- Joins a battery contact to a soldered wire in a toy; up to 1.5 A at 4.5 V.
- Used in two places, 400,000 a year in all.
- Datum: the contact's axis, on the plastic face that the piece lies on; x toward a plastic stud of 1.5 mm, 7 mm away.
- First place: the 5.1 mm nub of an AA cell presses on the axis. Plastic ribs stand 4.2 mm to either side, 5 mm long. The floor is 1.5 mm thick, with a slot from x 5.3 to 8.7 and y 2.1 to 3.6. The wire is joined behind the floor.
- Second place: a coil spring, 4.8 mm across, is soldered on the axis. The plastic is 1.5 mm thick and ends 2.2 mm beside the stud; toward the contact's axis it widens, to y 2.5 at x 5.5. The wire is joined below it.
- Wire: 0.9 mm over its insulation.
- Dry rooms; the contact must not rust.

One shape can serve both places if the wire tab goes down beside the stud: through the slot in one, past the plastic's edge in the other. At 400,000 a year that is one progressive die.

I use 0.3 mm steel, nickel plated against rust. Copper alloy isn't needed: 10 mm of a 3 x 0.3 mm steel strip has about 1.5 milliohm, which costs 2 mV at 1.5 A.

The round eye is 6.4 mm across. It covers both the nub and the spring, and fits between ribs 8.4 mm apart. A 3 mm arm leads to a 1.6 mm hole for the stud.

The tab bends down with an inside radius of 0.4 mm and lies between y 3.0 and 3.3. The second place sets this: at the tab's edge, x 5.5, the plastic reaches y 2.5. The bend starts at y 2.6, 0.1 mm clear of the plastic, and the tab stands 0.5 mm off it. With the tab 0.3 mm nearer, the bend would start at y 2.3 and ride on the plastic's corner by 0.05 mm, and the piece wouldn't lie flat. The slot in the first place leaves 0.3 mm outside the tab. The tab reaches 5 mm down. Its 1.2 mm wire hole is centred 1.7 mm beyond the plastic, where a soldering iron gets at it.

The part in CadQuery (millimetres):

```python
"""Terminal."""

import cadquery as cq

STUD_HOLE_D = 1.6
STRIP_T = 0.3
STRIP_R = 0.4
STRIP_W = 3
EYE_D = 6.4
WIRE_HOLE_D = 1.2
TERMINAL_STUD, TERMINAL_TAB_Y, TERMINAL_TAB_L = 7, 3.3, 5  # the tab's outer face, so far out that the bend clears the plastic's edge

BEND = STRIP_R + STRIP_T
WIRE_HOLE_Z = STRIP_T - TERMINAL_TAB_L + 1.5

# solder tab
tab = (
    cq.Workplane("YZ", origin=(TERMINAL_STUD, 0, 0))
    .moveTo(STRIP_W / 2 - 0.5, 0)
    .lineTo(TERMINAL_TAB_Y - BEND, 0)
    .tangentArcPoint((STRIP_R, -STRIP_R))
    .lineTo(TERMINAL_TAB_Y - STRIP_T, -TERMINAL_TAB_L)
    .lineTo(TERMINAL_TAB_Y, -TERMINAL_TAB_L)
    .lineTo(TERMINAL_TAB_Y, -STRIP_R)
    .tangentArcPoint((-BEND, BEND))
    .lineTo(STRIP_W / 2 - 0.5, STRIP_T)
    .close()
    .extrude(STRIP_W / 2, both=True)
)

stud_hole = cq.Workplane("XY").center(TERMINAL_STUD, 0).circle(STUD_HOLE_D / 2).extrude(STRIP_T)
wire_hole = (
    cq.Workplane("XZ", origin=(TERMINAL_STUD, TERMINAL_TAB_Y, WIRE_HOLE_Z))
    .circle(WIRE_HOLE_D / 2)
    .extrude(1, both=True)
)

terminal = (
    cq.Workplane("XY")
    .circle(EYE_D / 2)
    .extrude(STRIP_T)
    .union(
        cq.Workplane("XY").box(
            TERMINAL_STUD + STRIP_W / 2, STRIP_W, STRIP_T, centered=(False, True, False)
        )
    )
    .union(tab)
    .cut(stud_hole)
    .cut(wire_hole)
)

result = terminal
```
